We need a removable plug for the middle of a gearhead's output flange, 1,200 a year. It keeps the grease in and must stay below the flange's face, where the customer's arm is bolted.

Heights are from the unit's mounting face, positive outward. The flange's face is at 21.5, with a shallow recess at 21. A 23 mm well runs from there down to 11.5. In its floor lies a groove with a 15.5 × 1.5 mm O-ring, and below that an M15 × 1 thread runs from 10.35 to 5. Nothing may reach below 5, because another part's spigot ends at 4.7.

Fitters use a 17 mm hexagon key and may put up to 35 N m on it. The front is exposed to splashes.

A 17 mm key is wider than the M15 thread, so the socket can't sink into the threaded part. It has to sit in a head above it. The head is 22 mm across and 9.5 mm high, from the well's floor to the recess: 7.5 mm of socket and a 2 mm floor under it.

That leaves 1.1 mm of wall at the hexagon's corners and a short thread of about five turns, so the plug is 42CrMo4, turned from quenched and tempered bar. The socket is drilled at 17 mm and then broached to 17.1 mm across flats. Its mouth is bevelled to 19.2 mm to lead the key in. A hexagon that ran right to the floor of the drilled hole would leave the broach's chips no room. So it stops at 6 mm deep, 1.5 mm short of the hole's floor, and the hole is flat-bottomed to save the 2 mm under it. At 35 N m each of the six flats takes about 35,000 / (6 × 4.5) = 1,300 N, or some 220 MPa on a strip 1 mm wide, which the steel bears.

Under the head a neck of 13.5 mm gives the thread a run-out, so the head seats flat and squeezes the O-ring. Nickel plating protects the exposed face.

The part in CadQuery (millimetres):

```python
"""Centre plug."""

import math

import cadquery as cq

EDGE = 0.3
RECESS_Z = 21
WELL_Z = 11.5
CENTRING_Z = 5
PLUG_D, SOCKET_AF, SOCKET_DEPTH, SOCKET_MOUTH = 22, 17.1, 7.5, 19.2  # for a 17 mm ISO 2936 key
SOCKET_PILOT, HEX_DEPTH = 17, 6  # drilled first, flat-bottomed; the broached hexagon stops short of its floor, to leave the chips room
PLUG_THREAD, PLUG_PITCH, PLUG_NECK_D, PLUG_NECK_L, PLUG_TIP_Z = 15, 1, 13.5, 1.6, CENTRING_Z

floor, sink = RECESS_Z - SOCKET_DEPTH, (SOCKET_MOUTH - SOCKET_PILOT) / 2
lead = 0.7 * PLUG_PITCH

plug = (
    cq.Workplane("XZ")
    .polyline([
        (0, PLUG_TIP_Z),
        (PLUG_THREAD / 2 - lead, PLUG_TIP_Z),
        (PLUG_THREAD / 2, PLUG_TIP_Z + lead),
        (PLUG_THREAD / 2, WELL_Z - PLUG_NECK_L),
        (PLUG_NECK_D / 2, WELL_Z - PLUG_NECK_L),
        (PLUG_NECK_D / 2, WELL_Z),
        (PLUG_D / 2 - EDGE, WELL_Z),
        (PLUG_D / 2, WELL_Z + EDGE),
        (PLUG_D / 2, RECESS_Z - EDGE),
        (PLUG_D / 2 - EDGE, RECESS_Z),
        (SOCKET_MOUTH / 2, RECESS_Z),
        (SOCKET_PILOT / 2, RECESS_Z - sink),
        (SOCKET_PILOT / 2, floor),
        (0, floor),
    ])
    .close()
    .revolve(360, (0, 0), (0, 1))
)

corner_r = SOCKET_AF / 2 / math.cos(math.pi / 6)
hexagon = (
    cq.Workplane("XY", origin=(0, 0, RECESS_Z))
    .polyline([
        (corner_r * math.cos(i * math.pi / 3), corner_r * math.sin(i * math.pi / 3))
        for i in range(6)
    ])
    .close()
    .extrude(-HEX_DEPTH)
)

result = plug.cut(hexagon)
```
